Dry powder and nitrogen at 12 bar pass between push-in fittings under a firefighting drone, through short straight pipes that come out by hand for cleaning. Each pipe joins two fittings for 16 mm pipe whose mouths are 38 mm apart and whose sockets are 14 mm deep, each with an O-ring and a toothed collet that grips the outside; the fittings' own passage is 12 to 13 mm. The four places on each aircraft have the same spacing, which makes 400 pipes a year, used outdoors.

The length follows from the fittings: 38 + 2 × 14 = 66 mm, so the pipe reaches the floor of both sockets. One length serves all four places.

I saw it from 6061-T6 tube, 16 mm outside and 13 mm inside. The bore is no narrower than the fittings' passage, so the pipe doesn't throttle the powder. At 12 bar the 1.5 mm wall sees only 1.2 × 13 / (2 × 1.5) = 5.2 MPa. The wall is there for the collet: pressure tries to pull the pipe out with 1.2 × π/4 × 16² = 241 N, and the teeth need a wall that doesn't creep or cave in, as a soft plastic one may.

Both ends are deburred, because a sharp edge would cut the O-ring when the pipe is pushed in.

The model, in CadQuery:

```python
"""Cross pipe."""

import cadquery as cq

PIPE_D = 16
PIPE_WALL = 1.5
PUSH_IN = 14
CHECK_X = 94
CHECK_L = 60
TEE_HALF = 26
PIPE_L = CHECK_X - CHECK_L / 2 - TEE_HALF + 2 * PUSH_IN

result = (
    cq.Workplane("XY")
    .circle(PIPE_D / 2)
    .circle(PIPE_D / 2 - PIPE_WALL)
    .extrude(PIPE_L)
)
```
